- One of two parallel rails for a motor-driven carriage with 210 mm of travel. It is also the frame that holds the drive's other parts.
- Datum: front end. Section up to 20 mm square; plastic slides and cross blocks are cut to suit.
- From the side, at mid-height: M5 screws pass through into cross blocks at 6, 305 and 343 mm. M5 screws from brackets and a cover end in the rail at 104, 118 and 387 mm.
- On top: M3 board posts at 357 and 401 mm. A switch plate sits on one rail at 18.3 mm and on the other at 317.7 mm, each on two M3 screws 7 mm apart.
- Underneath: a stop for the slide, its edge at 37 mm.
- Load: each slide tilts with 207 N up and 207 N down, 50 mm apart.
- Indoor use, where birth lubricant can drip on the rail; 454 mm of room.
- 800 a year.

Cold-drawn square bar already has the straight, close faces that a slide needs, so sawing and drilling are all the work. A round rail would give the screws no flats.

I take 16 mm aluminium. The slide's couple is 207 x 50 = 10.4 N m. Even where two M3 holes weaken the top, that gives about 22 MPa, a tenth of what the alloy bears.

The bar is 419 mm long and ends 18 mm behind the last board post. Block screws get 5.5 mm clearance holes; brackets and cover get M5 threads right through. An M4 screw underneath, at 33.5 mm, is the stop: its 7 mm head puts the edge at 37.

Both bars carry the holes for both switch plates. So left and right are one part, drilled in one jig. A 10 micron anodised layer gives the slides a harder face.

CAD program (build123d, mm):

```python
"""Guide bar. Its front end, from which the brief measures, lies at X = 81; its underside is Z = 0."""

from collections import namedtuple
from build123d import *

FAR = 300
TRAVEL = 210
WAIST_X = 215
PITCH = {2: 0.4, 3: 0.5, 4: 0.7, 5: 0.8, 6: 1, 8: 1.25}  # ISO 261
CLEAR = {2: 2.4, 3: 3.4, 4: 4.5, 5: 5.5, 6: 6.6, 8: 9, 10: 11}  # ISO 273
HANGING = (Align.CENTER, Align.CENTER, Align.MAX)
BAR, BAR_Y, BAR_END = 16, 62, 500  # cold-drawn square bar, EN 754-4: 0 to 0.11 under size
CARRIAGE_X = 339
CARRIAGE_L = 40
SLIDE_L = 50
SLIDE_X = CARRIAGE_X + CARRIAGE_L - SLIDE_L
BLOCK_T, OVERRUN, MOTOR_BLOCK_X = 12, 1, 418
FINGER_GAP, TRAVEL_STOP_D = 25, 7  # ISO 13854: the slides stop this far from the front block, on screw heads under the bars
FRONT_STOP_X, REAR_BLOCK_X = SLIDE_X - TRAVEL - OVERRUN, SLIDE_X + SLIDE_L + OVERRUN
FRONT_BLOCK_X = FRONT_STOP_X - FINGER_GAP
TAB_SCREWS = (16, 30)
HOUSING_END = 478
BOARD_X = 460
BOARD_HOLES = 22
SWITCH_TRIP = 10.7
SWITCH_BACK = SWITCH_TRIP - OVERRUN
SWITCH_Y = 59
SWITCH_SLOTS = (-9, 7)


def slab(x=(-3 * FAR, 3 * FAR), y=(-2 * FAR, 2 * FAR), z=(-2 * FAR, 2 * FAR), wall=0):
    """All that lies between the given planes, less a wall."""
    return Solid.make_box(*(b - a - 2 * wall for a, b in (x, y, z)), Plane((x[0] + wall, y[0] + wall, z[0] + wall)))


def across(width):
    return -width / 2, width / 2


Bore = namedtuple("Bore", "at out d depth tapped blind", defaults=(False, False))
UP = (0, 0, 1)
DOWN = (0, 0, -1)


def facing(at, out, x_dir=None):
    """A plane at that point whose Z looks along out."""
    out = Vector(out).normalized()
    x_dir = Vector(x_dir or ((0, 1, 0) if abs(out.X) > 0.9 else (1, 0, 0)))
    return Plane(at, x_dir - out * x_dir.dot(out), out)


def seat(hole, lift=0):
    """Where a screw or washer stands on a hole."""
    return facing(hole.at, hole.out).location * Pos(Z=lift)


def drill(holes, mode=Mode.SUBTRACT):
    """Drills the part that is being built."""
    for hole in holes:
        with Locations(seat(hole)):
            Cylinder(hole.d / 2, hole.depth, align=HANGING, mode=mode)
            if hole.blind:
                Cylinder(tap_drill(hole.d) / 2, hole.depth + 3 * PITCH[hole.d], align=HANGING, mode=mode)


def tap_drill(d):
    return round(d - PITCH[d] + 0.01, 1)


BLOCK_SCREWS = [FRONT_BLOCK_X - BLOCK_T / 2, REAR_BLOCK_X + BLOCK_T / 2, MOTOR_BLOCK_X + BLOCK_T / 2]
BAR_SCREWS = [*(WAIST_X - x for x in TAB_SCREWS), HOUSING_END - 10]
SWITCHES = [Pos(FRONT_STOP_X - SWITCH_BACK, SWITCH_Y, BAR), Pos(REAR_BLOCK_X + SWITCH_BACK, -SWITCH_Y, BAR) * Rot(Z=180)]
SETTING_SLOTS = [(SWITCH_SLOTS[0], BAR_Y - SWITCH_Y + s * SWITCH_SLOTS[1] / 2) for s in (-1, 1)]
SETTING_SCREWS = [at * Pos(spot) for at in SWITCHES for spot in SETTING_SLOTS]
TRAVEL_STOP_HOLE = Bore((FRONT_STOP_X - TRAVEL_STOP_D / 2, 0, 0), DOWN, 4, 10, True, True)
BAR_HOLES = [*(Bore((x, BAR / 2, BAR / 2), (0, 1, 0), CLEAR[5], BAR) for x in BLOCK_SCREWS),
             *(Bore((x, BAR / 2, BAR / 2), (0, 1, 0), 5, BAR, True) for x in BAR_SCREWS),
             *(Bore((BOARD_X + s * BOARD_HOLES, 0, BAR), UP, 3, 7, True, True) for s in (-1, 1)),
             *(Bore((at.position.X, abs(at.position.Y) - BAR_Y, BAR), UP, 3, 7, True, True) for at in SETTING_SCREWS), TRAVEL_STOP_HOLE]

with BuildPart() as bar:
    add(slab((FRONT_BLOCK_X - BLOCK_T, BAR_END), across(BAR), (0, BAR)))
    drill(BAR_HOLES)

result = bar.part
```
